Ten air valves go into a sheet cabinet on a lifting arm, and I want them on one plate that is fitted out on the bench. The cabinet's opening is 277 x 359 and its back is only 1.5 thick. Behind the back are four M8 threads at ±115, ±130 from the middle.

Valves, with block size and centre (x, y): supply 50x40 (-52, -134); distributor 64x36 (70, -134); main regulator 66x66 (62, -10); pilot regulators 40x40 (-95, 30) and (-45, 30); selector 76x24 (-70, 115); delay 70x24 (10, 70); lock 80x24 (20, 148); brake 90x30 (-62, -72); timer 44x24 (18, -92).

Each has two M4 screws, 5 mm in from the edges at its lower left and upper right corners, reaching 5 mm past its base. 120 a year.

The thin back can't hold an M4 thread, so the plate has to. The screws reach 5 mm past the valves, and a 6 mm plate uses all of that without their ends touching the cabinet.

It is 256 x 330. That covers every block, with 5 mm left above the topmost, and passes the opening. Twenty M4 holes are tapped right through. Four 9 mm holes take the M8 screws, which clamp plate and back together against the supports, so the valves' weight doesn't hang on the sheet.

I choose 6061 aluminium: twenty small threads are quick to tap in it, and it needs no paint indoors. The laser cuts the outline, and a jig places the threads, so that valves and tubes fit every plate alike.

The part in CadQuery (millimetres):

```python
"""Cabinet plate."""

import cadquery as cq

CLEAR = {3: 3.4, 4: 4.5, 5: 5.5, 6: 6.6, 8: 9, 10: 11, 12: 13.5, 16: 17.5}
BAR_PITCH = 260
BAR_SCREW_AT = 115
VALVE_PLATE_T = 6
CABINET_PLATE = (256, 330)
SUPPLY_D = 14


def in_row(*names, pitch=10):
    """Ports for 4 mm tube, along the top of a block."""
    return {name: ("+z", pitch * (k - (len(names) - 1) / 2), 4) for k, name in enumerate(names)}


VALVES = {
    "Supply valve": ((50, 40, 35), {"in": ("-x", 0, SUPPLY_D), "out": ("+x", 0, SUPPLY_D), "whistle": ("+z", 10, 4), "reserve": ("+z", -10, 8)}),
    "Distributor": ((64, 36, 35), {"in": ("-x", 0, SUPPLY_D), "out": ("+y", -8, SUPPLY_D), "a": ("+z", -21, 4), "b": ("+z", -8, 4), "brakes": ("+z", 19, 6)}),
    "Main regulator": ((66, 66, 45), {"in": ("-y", 0, SUPPLY_D), "out": ("+y", 0, 16), "pilot": ("-x", 0, 4)}),
    "Pilot regulator": ((40, 40, 35), {"in": ("-y", 0, 4), "out": ("+y", 0, 4)}),
    "Selector valve": ((76, 24, 35), {"a": ("-y", -25, 4), "b": ("-y", 25, 4), "out": ("+x", 0, 4), "pilot": ("+z", 0, 4)}),
    "Delay valve": ((70, 24, 25), in_row("out", "in", "dump", pitch=15)),
    "Lock valve": ((80, 24, 25), in_row("selector", "run", "empty", "load", "lock")),
    "Brake valve": ((90, 30, 25), {"run": ("+z", -31, 4), "slew": ("+z", -19, 6), "pilot": ("+z", -7, 4), "elbow": ("+z", 5, 6), "wrist": ("+z", 18, 6), "in": ("+z", 31, 6)}),
    "Whistle timer": ((44, 24, 25), in_row("in", "out", pitch=14)),
    "Ejector": ((64, 30, 35), {"vacuum": ("-x", 0, 8), "part": ("+z", -20, 4), "in": ("+z", 0, 8), "gauge": ("+z", 14, 4), "blow": ("+z", 24, 4)}),
    "Grip valve": ((72, 30, 25), {"out": ("+z", -22, 8), "in": ("+z", -7, 8), "reset": ("+z", 5, 4), "set": ("+z", 15, 4), "feed": ("+z", 25, 4)}),
    "Feed block": ((68, 24, 25), in_row("in", "left", "sensing", "float", "right")),
    "Part valve": ((68, 24, 25), in_row("in", "pilot", "whistle", "warn", "empty")),
    "Sensing valve": ((60, 24, 25), in_row("good", "pilot", "in", "weak")),
    "Load valve": ((60, 24, 25), in_row("good", "in", "out", pitch=12)),
    "Two-hand valve": ((60, 24, 25), in_row("out", "a", "b", pitch=15)),
    "Interlock valve": ((100, 24, 25), in_row("blow", "warn", "reset", "free", "lower", "through", "run", "hands")),
}
CABINET_VALVES = {"Supply valve-1": (-52, -134), "Distributor-1": (70, -134), "Main regulator-1": (62, -10), "Pilot regulator-1": (-95, 30), "Pilot regulator-2": (-45, 30), "Selector valve-1": (-70, 115),
                  "Delay valve-1": (10, 70), "Lock valve-1": (20, 148), "Brake valve-1": (-62, -72), "Whistle timer-1": (18, -92)}


def corners(x, y):
    return [(-x, -y), (x, -y), (x, y), (-x, y)]


def kind(copy):
    return copy.rpartition("-")[0]


def valve_screws(name):
    """Two screws, at opposite corners of a valve's block."""
    length, width, _ = VALVES[name][0]
    return [(-length / 2 + 5, -width / 2 + 5), (length / 2 - 5, width / 2 - 5)]


CABINET_FIXINGS = corners(BAR_SCREW_AT, BAR_PITCH / 2)
CABINET_BACK = {CLEAR[8]: CABINET_FIXINGS}
size = CABINET_PLATE
back_holes = CABINET_BACK
valves = CABINET_VALVES

piece = (
    cq.Workplane("XY")
    .box(*size, VALVE_PLATE_T, centered=(True, True, False))
    .edges("|Z")
    .fillet(6)
)
for d, places in back_holes.items():
    piece = piece.faces(">Z").workplane(origin=(0, 0, 0)).pushPoints(places).hole(d)

screws = [(x + dx, y + dy) for name, (x, y) in valves.items() for dx, dy in valve_screws(kind(name))]
piece = piece.faces(">Z").workplane(origin=(0, 0, 0)).pushPoints(screws).hole(4)

result = piece
```
